This is the long wall of the hollow box that a robot arm stands on. Take the floor plate's upper face as zero. The box's top plate, 31.5 mm thick, has its underside at 348.6 mm. The two end walls' inner faces are 779.6 mm apart, and your wall fills the space between them. Its outer face is flush with the top plate's long edge. All the joints are permanent, and the outside must look smooth at the top. The inside can be reached until the box is set on the floor plate.

When the arm stops hard, the wall sees 55 kN down or 40 kN up, spread along its length. A crash of the swing adds 25 kN of shear along the wall. It stands indoors. Two go in each robot, so 2,000 a year.

The wall is a rectangle of 779.6 x 348.6 mm, laser-cut from 12.7 mm S235, which welds without preheating. Strength doesn't set the thickness: 55 kN over 779.6 x 12.7 mm is only 5.6 MPa. The thick plate keeps the box stiff under the arm and leaves room for a proper weld preparation.

The top joint matters most, because it is pulled as well as pushed and its outside has to end up flush. A fillet can't stay there. So I bevel the inner top edge by 8 mm, which leaves a 4.7 mm land. The main weld goes into that bevel from inside while the box is open, and a thin outer run can be ground smooth. The other edges stay square for fillet welds. Paint follows after welding.

The part in CadQuery (millimetres):

```python
"""Pedestal side, lying on its outer face: y is up and z points into the box.

The origin is at mid-length and mid-height, so the floor plate's upper face is at y = -174.3.
PEDESTAL_TOP and PLATE_TOP count from the floor, under the plate and its pads.
"""

import cadquery as cq

PEDESTAL_TOP = 415
PAD_THICK = 9.53
PLATE_THICK = 25.4
PLATE_TOP = PAD_THICK + PLATE_THICK
PEDESTAL_LENGTH = 805
PEDESTAL_WALL, PEDESTAL_LID = 12.7, 31.5
WALL_HEIGHT = PEDESTAL_TOP - PEDESTAL_LID - PLATE_TOP
WALL_BEVEL = 8  # on the inside of each wall's top edge, which is welded from both sides
length = PEDESTAL_LENGTH - 2 * PEDESTAL_WALL

wall = (
    cq.Workplane("XY")
    .box(length, WALL_HEIGHT, PEDESTAL_WALL, centered=(True, True, False))
    .faces(">Z")
    .edges(">Y")
    .chamfer(WALL_BEVEL)
)

result = wall
```
